- Keeps the inner rings of two 6004 ball bearings apart on a 20 mm shaft that turns a sample carrier.
- The outer rings are held 24 mm apart by a tube of 37 mm bore, which stands still.
- The inner rings' faces reach from 20 to 27 mm in diameter.
- A locknut clamps both inner rings against this part.
- The shaft turns at up to 20° a second and carries 10.5 N m of tilt.
- Needed: 300 a year, for a dry place under a cover.

The length decides everything here. If this tube were noticeably shorter or longer than the 24 mm between the outer rings, clamping would press the balls against the sides of their grooves. It is therefore 24 mm long, with both faces square to the bore. A general tolerance of ±0.1 mm would let the two tubes differ by 0.2 mm, and these bearings have only about 0.1 mm of end play. So this tube and the outer one must both be faced to 24 ±0.01 mm.

I turn and bore it from stainless tube. The bore of 20.1 mm slides over the shaft without taking over the bearings' job of centring. The outside is 25 mm: that stays on the inner rings, which end at 27, and leaves 6 mm to the standing tube.

Edges are broken by 0.3 mm so that no burr lifts a ring. The remaining face is about 130 mm², so each kilonewton of clamping adds under 8 MPa.

The part in OpenSCAD (millimetres):

```openscad
// Inner spacer.

$fn = 96;

EDGE = 0.3;
BEARING_GAP = 24;
BORE = 20.1;
OUTSIDE = 25;

// The section of the spacer, with its four corners chamfered.
module half_section() {
    polygon([
        [BORE / 2 + EDGE, 0],
        [OUTSIDE / 2 - EDGE, 0],
        [OUTSIDE / 2, EDGE],
        [OUTSIDE / 2, BEARING_GAP - EDGE],
        [OUTSIDE / 2 - EDGE, BEARING_GAP],
        [BORE / 2 + EDGE, BEARING_GAP],
        [BORE / 2, BEARING_GAP - EDGE],
        [BORE / 2, EDGE]
    ]);
}

rotate_extrude() half_section();
```
